This is a palletizing robot's upper arm, from shoulder to elbow. Origin: shoulder axis; x toward the elbow, y to the left, z up.

- Shoulder reducer: 350 mm body, entering 90 mm from a face at y = −15; 24 M12 screws on radius 187.
- Elbow reducer at x = 1,350: 280 mm body, entering 70 mm from a face at y = −115; 24 M12 threads in its flange, radius 152.
- Balancing cylinder: a 40 mm pin at z = 260 holds its eye, centred at y = −180 and 56 mm wide with spacers. Pull 38 kN.
- The elbow applies up to 12 kN m and 4.3 kN of weight.
- A 30 mm cable bundle enters at the shoulder's right and leaves on the right before the elbow.
- The forearm folds past on the left: stay below y = −115 from x = 800 to 1,120.
- Elastic buffers limit both joints.
- Zeroing: sprung pins on the column and the forearm find conical notches, 10 mm across, in left-hand faces at x = 232, y = −15 and x = 1,152, y = −80, both at z = 0.
- An M8 earth stud stands on the right at x = 1,130, z = −62.
- Reducers hold oil. 500 a year.

A closed box is stiff in bending and twisting, and it hides the cables. Ductile iron, sand cast round a long core, gives box, hubs and crank in one piece.

At the cable window the arm is about 266 × 146 mm with 10 mm walls. There, 12 kN m plus 4.3 kN × 0.57 m make 14.5 kN m, or roughly 30 MPa. The window, about 218 × 82 mm, sits at mid-height of the right wall, where bending stress is least. A 200 mm door at the shoulder lets the cables in and the core's sand out.

The two cheeks of the crank are 40 and 35 mm thick, either side of a 59 mm slot. Half of 38 kN presses on the thinner with 13 MPa.

The elbow's screws go in from the right through the whole hub, as the forearm covers the other side. Both reducer seats have a step for an O-ring. Lugs and threaded bosses for the buffers are cast on, and the sides are drafted 2° from the parting. The lug below the shoulder begins only at y = −69 and stands 62 mm out from the hub, so the pattern can't be drawn past the sand under it: a small core must form that space, down to the parting at y = −190. Another forms the crank's slot.

The part in build123d (millimetres):

```python
"""Link arm."""

import functools
import math
from types import SimpleNamespace as Sizes
from build123d import *

ADD = Mode.ADD
CUT = Mode.SUBTRACT
LINK_L, FORE_L = 1350, 1220
WRIST_X, FLANGE_Z = 280, -250
STOCK, DRAFT = 4, 2  # machining allowance and pattern draft
BASE = Sizes(half=415, cut=255, waist=400, foot=35, bench=90, top=198, drum_r=232, room_r=212, roof=160, rear=-320,
             bridge=[(-205, 30), (205, 30), (98, 192, 25), (-98, 192, 25)],
             fork=[(210, 92, 14), (385, 92, 14), (382, 174, 14), (210, 174, 14)],
             buttress=[(150, 30), (370, 30), (238, 188, 30), (150, 188)],
             bolt_r=455, bolt_angle=7.5, bolt_seat=32, pin_r=440, pin_d=20, tunnel=(170, 100), tunnel_z=104, sump=222, drain=(102, 15, 175),
             clamp_at=(40, -275), clamp_z=68)
COLUMN = Sizes(foot_r=245, foot_z=240, deck=362, roof=340, tower=530, crown=875, tower_angle=192, face_y=41, hub_y=37, carrier_y=45, motor_y=77,
               recess_r=166, notch=(28, 264, 300), wall=12, apex=(130, 540, 246), pivot=(-435, 630), boss_r=56, boss_y=-152, tail_y=66, tail_t=61,
               clamp_at=(205, -75), clamp_z=406, window=(40, 500, 150, 170), box_at=(-392, 452), box_y=50, box_turn=-34,
               jacks=[(224, a) for a in (-20, -40, -60, -100, -140)], steady_in=6, bore_clamp_z=383, blend=20,
               side_pad=(133, 396, 44, 60), dress=((23, 222, 583), (-0.33, 0.91, 0.25), 30))
A2_STOP = Sizes(r=(218, 275), angles=(249, 262.5), y=-62, buffer_r=245, buffer_y=-39, lug_half=20)
LINK = Sizes(parting=-190, wall=10, corner=40, hub_r=212, hub_y=-15, back_y=-262, head_r=170, head_y=-115, head_back_y=-276,
             crank=260, crank_r=48, crank_y=-250, eye=(212, 212), hole_x=938, hole_d=50, door_d=200, cover_r=116,
             exit=(830, 220, 84), clamp_x=1030, clamp_y=-276, head_boss=(45, 36))
LINK_ROWS = [(0, -200, 200, -250, -52), (195, -183, 183, -258, -76), (390, -163, 163, -266, -106), (585, -146, 146, -271, -122),
             (780, -133, 133, -273, -127), (975, -127, 127, -271, -127), (1165, -135, 135, -265, -125), (1350, -154, 154, -258, -124)]
A3_STOP = Sizes(r=198, half=20, y=-97, link_y=-80, fore_y=-114, angles=(158, 357))
WRIST = Sizes(wall=12, drum_r=120, top=-90, bottom=-210, pad_z=-80, pad=140, hub_r=124, hub_y=-66, carrier_y=-45, motor_y=124, roof=-108,
              carrier_z=-232, clamp=(196, -66), clamp_z=-62, jacks=[(108, a) for a in (-90, -30, 0, 30)],
              pads=[(110, a) for a in (75, 125, 175, 215)], window=(112, -132, 56), hatch=(88, 16, 84, 96), room_y=(-13, 99))
A2 = Sizes(name="A2", kind="cycloidal reducer, RV-700N class", carrier_d=330, body_d=350, flange_d=395, flange=(34, 60), length=150,
           bore=50, case_bolts=(187, 24, 12), case_tapped=False, carrier_bolts=(143, 18, 16), carrier_tapped=True, cord=3,
           module=1.5, teeth=(18, 72), gear=(126, 142), ratio=52, kg=(17, 78, 2), hub_d=45, seal=(62, 8), steady=None)
A3 = Sizes(name="A3", kind="cycloidal reducer, RV-500N class", carrier_d=250, body_d=280, flange_d=325, flange=(32, 60), length=130,
           bore=34, case_bolts=(152, 24, 12), case_tapped=True, carrier_bolts=(104, 15, 16), carrier_tapped=False, cord=3,
           module=1.25, teeth=(18, 72), gear=(108, 122), ratio=48, kg=(16, 34, 1), hub_d=45, seal=(62, 8), steady=(30, 55, 13))
A6 = Sizes(name="A6", kind="hollow cycloidal reducer, RV-50C class", carrier_d=166, body_d=192, flange_d=234, flange=(2, 22), length=92,
           bore=68, case_bolts=(107, 12, 8), case_tapped=False, carrier_bolts=(45, 8, 10), carrier_tapped=True, cord=2.5,
           module=1.5, teeth=(37, 123), gear=(102, 119), ratio=32.54, kg=(6, 7, 2.5), hub_d=60, seal=(80, 7), steady=None, tube_d=65)
BALANCER = Sizes(y=-180, bore=63, od=82, barrel=(52, 417), thread=(68, 2, 18), head=(407, 461), rod_d=36, piston=30, reach=456, eye_r=42, eye_w=38,
                 neck=62, stud=(24, 21, 4, 28), slot=59, pin=135, ears=((112, 127), (108, 195)), accumulator=(112, 180))
EYE_BEARING = Sizes(bore=40, d=62, inner_w=28, outer_w=22, ball=53, shoulder=56, groove=(65, 2.15))
BUFFER = (36, 30, 10)  # across, high, stud
ZERO = {"A1": -20, "A2": -90, "A3": 50, "A5": -45, "A6": 0}
GAUGE = Sizes(ear=14, half=14, reach=32, notch=10, head=(20, 24), nose=(9, 22), pin=(4, -29, 11), button=(6.5, 3), spring=(5.4, 0.5, -8), stroke=7,
              sinks=(6.1, 4.2), foot_z=248, shoulder_r=232, wrist_r=152, tube_z=-77, bracket=(20, 10), screws=[(0, 54), (0, 74)])
EARTH = Sizes(hexagon=5, high=25, ring=2, nut=6.8, washer=1, base=(-368, -175), column=(-20, -180), link=(1130, -62), box=(-60, 120), pedestal=(500, 260))


def up(z, x=0, y=0):
    return Plane((x, y, z), (1, 0, 0), (0, 0, 1))


def left(y, x=0, z=0):
    return Plane((x, y, z), (1, 0, 0), (0, 1, 0))


def right(y, x=0, z=0):
    return Plane((x, y, z), (1, 0, 0), (0, -1, 0))


def front(x, y=0, z=0):
    return Plane((x, y, z), (0, 1, 0), (1, 0, 0))


def polar(r, angle, centre=(0, 0)):
    return centre[0] + r * math.cos(math.radians(angle)), centre[1] + r * math.sin(math.radians(angle))


def radial(plane, r, angle, height=0):
    """A plane that looks outward from the rim of a hub standing on the given plane."""
    origin = plane.from_local_coords((*polar(r, angle), height))
    return Plane(origin, plane.z_dir, origin - plane.from_local_coords((0, 0, height)))


def circle(r, count, start=0):
    return [polar(r, start + 360 * k / count) for k in range(count)]


def grid(a, b, centre=(0, 0)):
    return [(centre[0] + i * a / 2, centre[1] + j * b / 2) for i, j in ((-1, -1), (1, -1), (1, 1), (-1, 1))]


def oblong(a, b, r=0, centre=(0, 0)):
    return [(*p, r) for p in grid(a, b, centre)]


def lean(height):
    """What the draft takes off over a height."""
    return abs(height) * math.tan(math.radians(DRAFT))


def outline(plane, corners):
    """A face inside the corners (x, y) or (x, y, radius), looking along the plane's normal."""
    points, path = [Vector(*c[:2]) for c in corners], []
    for k, corner in enumerate(corners):
        p, r = points[k], corner[2] if len(corner) > 2 else 0
        a, b = (points[k - 1] - p).normalized(), (points[(k + 1) % len(points)] - p).normalized()
        half = math.radians(a.get_angle(b)) / 2
        path.append([p + a * (r / math.tan(half)), p + (a + b).normalized() * (r / math.sin(half) - r), p + b * (r / math.tan(half))] if r else [p])
    edges = []
    for here, there in zip(path, path[1:] + path[:1]):
        if len(here) == 3:
            edges.append(Edge.make_three_point_arc(*here))
        if (here[-1] - there[0]).length > 1e-6:
            edges.append(Edge.make_line(here[-1], there[0]))
    face = Face(Wire(edges))
    return plane * (face if face.normal_at().Z > 0 else -face)


def pad(plane, corners, height, mode=ADD, draft=0):
    """Extrudes an outline; a negative height goes behind the plane."""
    if height < 0:
        plane, corners = Plane(plane.origin, plane.x_dir, -plane.z_dir), [(c[0], -c[1], *c[2:]) for c in corners]
    if sum(a[0] * b[1] - a[1] * b[0] for a, b in zip(corners, corners[1:] + corners[:1])) < 0:
        corners = corners[::-1]
    return extrude(outline(plane, corners), abs(height), taper=draft, mode=mode)


def spin(plane, profile, mode=ADD):
    """Revolves a profile (r, z) or (r, z, radius) about the plane's normal."""
    return revolve(outline(Plane(plane.origin, plane.x_dir, -plane.y_dir), profile), Axis(plane.origin, plane.z_dir), mode=mode)


def band(bore, d, z0, z1):
    """The profile of a plain ring or disc."""
    return [(bore / 2, z0), (d / 2, z0), (d / 2, z1), (bore / 2, z1)]


def barrel(r, z0, z1, r0=0, r1=0):
    """The profile of a cast hub that is widest at the parting, z = 0, with its two edge radii."""
    return [(0, z0), (r - lean(z0), z0, r0), *([(r, 0)] if z0 < 0 < z1 else []), (r - lean(z1), z1, r1), (0, z1)]


def beam(rows, corner, wall=0, parting_y=None):
    """A smooth box section lofted along X, drafted from its parting; with a wall, the room inside it."""
    sections = []
    for x, z0, z1, y0, y1 in rows:
        z0, z1, y0, y1 = z0 + wall, z1 - wall, y0 + wall, y1 - wall
        parting = parting_y or (y0 + y1) / 2
        a, b = lean(y0 - parting), lean(y1 - parting)
        ra, rb = (min(corner - wall, 0.8 * abs(y - parting)) for y in (y0, y1))
        corners = [(y0, z0 + a, ra), (parting, z0), (y1, z0 + b, rb), (y1, z1 - b, rb), (parting, z1), (y0, z1 - a, ra)]
        sections.append(outline(front(x), corners).outer_wire())
    return Solid.make_loft(sections)


PITCH = {3: 0.5, 4: 0.7, 5: 0.8, 6: 1, 8: 1.25, 10: 1.5, 12: 1.75, 16: 2, 20: 2.5, 24: 3}
CLEAR = {3: 3.4, 4: 4.5, 5: 5.5, 6: 6.6, 8: 9, 10: 11, 12: 13.5, 16: 17.5, 20: 22, 24: 25}
HEAD = {3: 5.5, 4: 7, 5: 8.5, 6: 10, 8: 13, 10: 16, 12: 18, 16: 24, 20: 30}
SEAT_PLAY = 0.03
SQUEEZED = 0.8  # what is left of an O-ring's or gasket's thickness
POINT = math.tan(math.radians(31)) / 2  # length of a 118 degree drill's point, in diameters


def facing(plane, d, bore=0, over=STOCK, reach=0):
    """A faced disc, or an oblong if d is a pair; bore is the diameter that is open already, reach how high its neighbours stand."""
    return Sizes(kind="facing", plane=plane, d=d, bore=bore, over=over, reach=reach)


def seat(plane, d, depth, lead=1, clear=0, cored=False, over=0):
    """A round recess; clear is the diameter that is open already, and a cored one takes a reducer and is cast to within the allowance."""
    return Sizes(kind="seat", plane=plane, d=d + SEAT_PLAY * cored, depth=depth, lead=lead, clear=clear, cored=cored, over=over)


def sealed_seat(plane, d, depth, cord, clear=0, cored=False):
    """A spigot's seat, with a step at its mouth in which an O-ring is squeezed by a fifth."""
    return [seat(plane, d, depth, 0, clear, cored), seat(plane, d + 2.6 * cord, SQUEEZED * cord, 0.3, d)]


def holes(plane, points, d, depth, sink=None, ream=False, over=0):
    return Sizes(kind="holes", plane=plane, points=points, d=d, depth=depth, sink=sink, ream=ream, over=over, tap=0)


def tapped(plane, points, m, thread, pitch=None, over=0):
    pitch = pitch or PITCH[m]
    return Sizes(kind="holes", plane=plane, points=points, d=round(m - pitch, 2), depth=thread + 2 * pitch, sink=None, ream=False,
                 over=over, tap=m, pitch=pitch, thread=thread)


def sunk(plane, points, m, depth, sink=None):
    """Clearance holes, counterbored for cap screws."""
    return holes(plane, points, CLEAR[m], depth, (HEAD[m] + 1, sink or m + 0.5))


def cutter(cut):
    """The half section of what a feature takes away."""
    r, top = cut.d / 2, cut.over + 0.5 if cut.over else 0
    if cut.kind == "facing":
        return band(0, cut.d, 0, 30)
    if cut.kind != "holes":
        return [(0, -cut.depth), (r, -cut.depth), *([(r, -cut.lead), (r + cut.lead, 0)] if cut.lead else [(r, top)]), (0, top)]
    wide, deep = cut.sink or ((cut.tap, cut.thread) if cut.tap else (cut.d, 0))
    step = [(r, -deep), (wide / 2, -deep)] if deep else []
    return [(0, -cut.depth - POINT * cut.d), (r, -cut.depth), *step, (wide / 2, top), (0, top)]


def machine(cuts):
    """Cuts a list of features into the piece that is being built."""
    tools = [(cut, Solid.extrude(outline(Plane.XY, oblong(*cut.d, 10)), (0, 0, 30)) if isinstance(cut.d, tuple)
              else Solid.revolve(outline(Plane.XZ, cutter(cut)), 360, Axis.Z)) for cut in cuts]
    add([cut.plane * Pos(*point) * tool for cut, tool in tools for point in getattr(cut, "points", CENTRE)], mode=CUT)


CENTRE = [(0, 0)]


def clamp_holes(bore):
    """A cable clamp's screws; its cables run along X."""
    return [(0, -bore / 2 - 9), (0, bore / 2 + 9)]


def turned_plane(plane, angle):
    return Plane(plane.location * Rot(0, 0, angle))


def case_bolts(r):
    return circle(*r.case_bolts[:2], 180 / r.case_bolts[1])


LINK_CLAMP = right(LINK.clamp_y, LINK.clamp_x)


def gauge(notch):
    """The seat of the cartridge that reads a notch."""
    return notch.offset(GAUGE.reach)


def on_hub(hub, r, angle, y):
    """A plane that looks left beside a hub, with its X toward the hub's axis."""
    x, z = polar(r, angle, hub)
    return Plane((x, y, z), (hub[0] - x, 0, hub[1] - z), (0, 1, 0))


TIP_NOTCH_Y = WRIST.hub_y + GAUGE.ear - GAUGE.reach
NOTCHES = {"column": [radial(up(0), COLUMN.foot_r, 270 - ZERO["A1"], GAUGE.foot_z)],
           "link": [left(LINK.hub_y, GAUGE.shoulder_r), left(A3_STOP.link_y, LINK_L - A3_STOP.r)],
           "fore": [left(TIP_NOTCH_Y, FORE_L - GAUGE.wrist_r)],
           "tool": [radial(up(0), A6.tube_d / 2, 270 - ZERO["A6"], GAUGE.tube_z - FLANGE_Z)]}
GAUGES = {"base": [gauge(radial(up(0), COLUMN.foot_r, 270, GAUGE.foot_z))],
          "fore": [gauge(on_hub((0, 0), A3_STOP.r, 180 + ZERO["A3"], A3_STOP.link_y))],
          "wrist": [gauge(on_hub((0, 0), GAUGE.wrist_r, 180 + ZERO["A5"], TIP_NOTCH_Y)), gauge(radial(up(0, WRIST_X), A6.tube_d / 2, 270, GAUGE.tube_z))]}


def boss(plane, d, height):
    """A round cast boss under a face that will be machined."""
    spin(plane, [(0, -height), (d / 2 + 3 * lean(height), -height), (d / 2, STOCK), (0, STOCK)])


def clamp_boss(plane, bore, height):
    pad(plane.offset(-height), oblong(36, bore + 40, 10), height + STOCK, draft=DRAFT)


@functools.cache
def link_skin():
    k = LINK
    crank = [(-k.crank_r, 150), (-k.crank_r, k.crank + k.crank_r, k.crank_r - 1), (k.crank_r - 8, k.crank + k.crank_r, k.crank_r - 1), (k.crank_r + 50, 150)]
    nose = [(-A2_STOP.lug_half - 1, -150), (-A2_STOP.lug_half - 1, -274, 10), (30, -274, 30), (120, -150)]
    eye = [(k.eye[0] - 70, 150), (k.eye[0] - 26, k.eye[1] + 32, 30), (k.eye[0] + 30, k.eye[1] + 32, 30), (k.eye[0] + 44, 150)]
    with BuildPart() as p:
        add(beam(LINK_ROWS, k.corner, 0, k.parting))
        spin(left(k.parting), barrel(k.hub_r, k.back_y + 4 - k.parting, k.hub_y + STOCK - k.parting, 45, 3))
        spin(left(k.parting, LINK_L), barrel(k.head_r, k.head_back_y - STOCK - k.parting, k.head_y + STOCK - k.parting, 6, 3))
        spin(left(k.parting, *polar(k.head_r - 2, k.head_boss[0], (LINK_L, 0))), barrel(k.head_boss[1] / 2, -76, 10, 8, 8))
        boss(right(k.back_y), 2 * k.cover_r + 24, 20)
        clamp_boss(LINK_CLAMP, 30, 24)
        boss(STUDS["link"], 26, 16)
        for corners, y0, y1 in ((crank, k.crank_y - STOCK, k.crank_y + BALANCER.pin + STOCK), (eye, k.parting - 14, k.parting + 14)):
            for y in (y0, y1):
                pad(right(k.parting), corners, k.parting - y, draft=DRAFT)
        pad(right(k.hub_y - 54), nose, -52, draft=DRAFT)
        pad(left(k.hub_y - 76, GAUGE.shoulder_r - 10), oblong(54, 36, 12), 76, draft=DRAFT)
        pad(right(k.hub_y - 110), [(-46, 170), (-46, 274, 6), (-26, 274, 6), (-26, 238), (22, 200), (22, 170)], -108)
        pad(left(-132, LINK_L - A3_STOP.r), oblong(46, 2 * A3_STOP.half + 3, 6), A3_STOP.link_y + 132, draft=DRAFT)
    return p.part


@functools.cache
def link_cores():
    """The room in the arm with its openings, the recess in the elbow hub and the crank's slot."""
    k = LINK
    with BuildPart() as room:
        add(beam(LINK_ROWS, k.corner, k.wall, k.parting))
        spin(left(k.back_y + 16), barrel(k.hub_r - 14, 0, 108, 34, 10))
        spin(left(-137), barrel(k.hub_r - 4, 0, 140, 12), CUT)
        spin(left(0, LINK_L), band(0, 2 * k.head_r + 4, -300, 0), CUT)
        spin(right(k.back_y + 30), barrel(k.door_d / 2, 0, 90))
        pad(right(k.parting - 50, k.exit[0]), oblong(*k.exit[1:], 40), 90, draft=DRAFT)
        spin(left(k.parting + 30, k.hole_x), barrel(k.hole_d / 2 + 1, 0, 80))
    with BuildPart() as recess:
        spin(right(-214, LINK_L), [(0, 0), (126, 0, 16), (132, 110), (0, 110)])
    with BuildPart() as slot:
        pad(right(BALANCER.y + BALANCER.slot / 2), oblong(180, 150, 0, (0, k.crank + 8)), BALANCER.slot)
        spin(left(0), band(0, 2 * k.hub_r + 2, -300, 0), CUT)
    return [room.part, recess.part, slot.part]


def flank_plane(hub, r, angle, height, half):
    """The side of a stop lug that stands at an angle on a hub; half is negative for the clockwise side."""
    turned = turned_plane(hub, angle)
    return Plane(turned.from_local_coords((r, half, height)), turned.x_dir, turned.y_dir * half)


STUDS = {"base": up(BASE.foot, *EARTH.base), "column": up(COLUMN.deck, *EARTH.column), "link": right(LINK.clamp_y, *EARTH.link)}
BUFFERS = {"link": [flank_plane(right(0), A2_STOP.buffer_r, 270, -A2_STOP.buffer_y, -A2_STOP.lug_half - 1),
                    flank_plane(right(0), A2_STOP.buffer_r, 90, -A2_STOP.buffer_y, 46)],
           "fore": [flank_plane(right(0), A3_STOP.r, angle, -A3_STOP.y, way * A3_STOP.half) for angle, way in zip(A3_STOP.angles, (1, -1))]}
DRAIN = radial(up(0), BASE.drum_r + 1, *BASE.drain[1:])
PLUGS = {"base": [(DRAIN, 14)],
         "column": [(up(COLUMN.deck, 140, -70), 26), (radial(up(0), COLUMN.foot_r - 6, 240, 322), 42)],
         "link": [(radial(right(0), LINK.hub_r - 3, a, 110), 39) for a in (140, 230)] + [(right(-214, LINK_L + x), 20) for x in (-90, 90)],
         "fore": [(right(-168, FORE_L + x), 18) for x in (-55, 55)],
         "wrist": [(up(WRIST.top, WRIST_X + 72, -20), 22), (radial(up(0, WRIST_X), WRIST.drum_r - 1, -60, -126), 26)]}


def fitting_cuts(casting):
    return [*(holes(plane, CENTRE, GAUGE.notch, 0.3, over=2) for plane in NOTCHES.get(casting, [])),
            *(tapped(plane, CENTRE, 8, 13, over=1) for name, plane in STUDS.items() if name == casting),
            *(tapped(plane, CENTRE, BUFFER[2], 12, over=1) for plane in BUFFERS.get(casting, [])),
            *(tapped(plane, CENTRE, 16, wall, 1.5, over=2) for plane, wall in PLUGS[casting]),
            *(tapped(plane, CENTRE, 12, GAUGE.ear + 3.5, over=1) for plane in GAUGES.get(casting, []))]


def clamp_cuts(plane, bore, over=STOCK):
    return [facing(plane, (38, bore + 42), over=over), tapped(plane, clamp_holes(bore), 6, 15)]


def link_cuts():
    k, hub, head = LINK, left(LINK.hub_y), left(LINK.head_y, LINK_L)
    return [facing(hub, 430, 330), *sealed_seat(hub, A2.body_d, 110, A2.cord, cored=True),
            tapped(hub, case_bolts(A2), A2.case_bolts[2], 24), facing(head, 346, 260), *sealed_seat(head, A3.body_d, 84, A3.cord, cored=True),
            facing(right(k.head_back_y, LINK_L), 346, 250), sunk(right(k.head_back_y, LINK_L), case_bolts(A3), A3.case_bolts[2], 162, 31),
            facing(right(k.back_y), 270, 180), tapped(right(k.back_y), circle(k.cover_r, 6), 6, 12),
            facing(right(k.crank_y, 0, k.crank), 84), facing(left(k.crank_y + BALANCER.pin, 0, k.crank), 50, reach=104),
            holes(right(k.crank_y, 0, k.crank), CENTRE, EYE_BEARING.bore, BALANCER.pin + 2, ream=True),
            *clamp_cuts(LINK_CLAMP, 30), facing(STUDS["link"], 40), holes(right(k.parting - 14, *k.eye), CENTRE, 24, 29), *fitting_cuts("link")]


skin = link_skin()
cores = link_cores()
cuts = link_cuts()

with BuildPart() as p:
    add(skin)
    for core in cores:
        add(core, mode=CUT)
    machine(cuts)

result = p.part
```
